A drone motor's rotor hangs on this part, which also centres the propeller. Heights are from the lower bearing's underside.

- Two bearings of 4 mm bore, at 0 to 4 and 11.3 to 15.3 mm, with a loose spacer between; their corners clear a root radius of 0.15 mm at most
- The upper inner ring needs a shoulder at least 5.2 mm across
- A flanged M2.5 × 5 screw from below clamps the inner rings, tightened to 0.45 N m; its flange must bear on the ring
- Aluminium rotor cap: 5.5 mm bore from 16 to 20.8 mm, its upper edge chamfered 0.3 mm, then a recess 8 mm across up to the propeller's face at 21.9 mm
- Propeller: 4 mm bore; up to 10 mm of height is free above its face
- The cap lifts with 21.6 N and tilts with 0.5 N m
- Up to 8,880 rpm; drizzle
- 3,000 a year

Lift has to reach the shaft without relying on a press fit, so a 7.8 mm collar sits on top of the cap, 0.1 mm below the propeller's face. Under it, a 5.52 mm seat presses into the 5.5 mm bore. Heat loosens steel in aluminium, by about 7 µm over 100 K, so the joint is bonded as well. The seat's lower end is the upper bearing's shoulder.

Tilt bends the 3.99 mm journal most at that shoulder: 32 × 500 / (π × 3.99³) = 80 MPa, and the screw's 900 N adds 72. I grind a 0.15 mm radius there and cut no relief groove, which would weaken it.

The steel is 420 stainless, turned and tapped soft, then hardened and ground. The journal stops 0.4 mm inside the lower ring, so the screw's flange meets the ring first. The stub rises 5 mm above the propeller's face, 3.99 mm across, with a 0.4 mm lead-in chamfer.

The part in CadQuery (millimetres):

```python
"""Shaft. Journal, press seat, collar and propeller stub, from the tapped end up.

The part's z = 0 is its tapped end, 0.4 mm above the lower bearing's underside.
The motor's heights, such as LOWER_BEARING_Z, count from its mounting face, 3 mm below that underside.
"""

import cadquery as cq

SHAFT_PRESS = 0.02
LEAD_IN = 0.3
EDGE_BREAK = 0.1
LIP_Z = 4.5  # from the motor's mounting face to the lip of its base
LIP_H = 1.2
BELL_GAP = 0.6
RING_H = 14
BAND_H = 0.9
SLOT_H = 2.8
EDGE_H = 0.4
BEVEL_H = 0.5
STUB_D, STUB_H, STUB_CHAMFER = 3.99, 5, 0.4  # slips into a propeller's 4 mm bore
COLLAR_D, COLLAR_H, COLLAR_CHAMFER, COLLAR_SUNK = 7.8, 1, 0.4, 0.1
RIM_Z = LIP_Z + LIP_H
RING_Z = RIM_Z + BELL_GAP
SEAM_Z = RING_Z + RING_H
CAP_H = BAND_H + SLOT_H + EDGE_H + BEVEL_H
TOP_Z = SEAM_Z + CAP_H
SHEET_T, SHEETS = 0.2, 50  # the stator's steel sheets, whose stack sets the upper bearing's height
STACK_H = SHEETS * SHEET_T
STACK_Z = RING_Z + (RING_H - STACK_H) / 2
SEAT_D = 5.5  # the shaft's shoulder covers the 5.2 that the bearing asks
RECESS_Z = CAP_H - COLLAR_SUNK - COLLAR_H
BEARING_BORE = 4
BEARING_W = 4
LOWER_BEARING_Z, UPPER_BEARING_Z = 3, STACK_Z + STACK_H - BEARING_W
JOURNAL_D = BEARING_BORE - 0.01
SHAFT_SHORT = 0.4  # the shaft ends inside the lower ring, so that the screw bears on the ring
ROOT_R = 0.15  # the most that the bearing's corner clears
SCREW_D = 2.5
SCREW_PITCH = 0.45
TAP_DEPTH, TAP_DRILL_DEPTH, CENTRE_D = 5.3, 6.5, 2.7
SHAFT_Z = LOWER_BEARING_Z + SHAFT_SHORT
JOURNAL_L = UPPER_BEARING_Z + BEARING_W - SHAFT_Z
COLLAR_Z = SEAM_Z + RECESS_Z - SHAFT_Z
SHAFT_L = TOP_Z + STUB_H - SHAFT_Z

journal, seat, collar, stub = JOURNAL_D / 2, (SEAT_D + SHAFT_PRESS) / 2, COLLAR_D / 2, STUB_D / 2
collar_top = COLLAR_Z + COLLAR_H
# Ground roots, with no groove where the shaft is bent most
shaft = (
    cq.Workplane("XZ")
    .moveTo(0, 0)
    .lineTo(journal - LEAD_IN, 0)
    .lineTo(journal, LEAD_IN)
    .lineTo(journal, JOURNAL_L - ROOT_R)
    .tangentArcPoint((ROOT_R, ROOT_R))
    .lineTo(seat - EDGE_BREAK, JOURNAL_L)
    .lineTo(seat, JOURNAL_L + EDGE_BREAK)
    .lineTo(seat, COLLAR_Z - ROOT_R)
    .tangentArcPoint((ROOT_R, ROOT_R))
    .lineTo(collar, COLLAR_Z)
    .lineTo(collar, collar_top - COLLAR_CHAMFER)
    .lineTo(collar - COLLAR_CHAMFER, collar_top)
    .lineTo(stub, collar_top)
    .lineTo(stub, SHAFT_L - STUB_CHAMFER)
    .lineTo(stub - STUB_CHAMFER, SHAFT_L)
    .lineTo(0, SHAFT_L)
    .close()
    .revolve(360, (0, 0, 0), (0, 1, 0))
)
# M2.5 thread for the end screw
shaft = shaft.faces("<Z").workplane().cskHole(SCREW_D, CENTRE_D, 60, TAP_DEPTH)
shaft = shaft.faces("<Z").workplane().hole(SCREW_D - SCREW_PITCH, TAP_DRILL_DEPTH)

result = shaft
```
